Behind a robot's upper arm, two pipe clamps hold a process hose, and this piece carries the clamps. Each clamp is 48 mm long and closes on a round of 28 mm; their middles lie 1,060 mm apart. A steel plate supports the piece along its side, from 258 to 823 mm above the lower clamp's middle. As the arm moves, the hose pulls on either clamp with up to 200 N in any direction. Dust and coolant reach it, and 1,000 a year are built.

The clamps fix the outside at 28 mm, so a stock tube sawn square is enough. S235 welds to the steel plate and takes paint.

The length is 1,110 mm. Each end stands 25 mm past the middle of its clamp, so the full 48 mm of clamp has tube under it.

The wall is 3 mm. The longer overhang is 258 mm, from the lower clamp to the plate: 200 N × 258 mm = 52 N m, which gives 39 MPa in a 28 × 3 tube. A solid bar would weigh more than twice as much for strength that is not needed.

CAD program (CadQuery, mm):

```python
"""Hose rail."""

import cadquery as cq

RAIL_D = 28
RAIL_WALL = 3
RAIL_ENDS = (-25, 1085)

result = (
    cq.Workplane("XY", origin=(0, 0, RAIL_ENDS[0]))
    .circle(RAIL_D / 2)
    .circle(RAIL_D / 2 - RAIL_WALL)
    .extrude(RAIL_ENDS[1] - RAIL_ENDS[0])
)
```
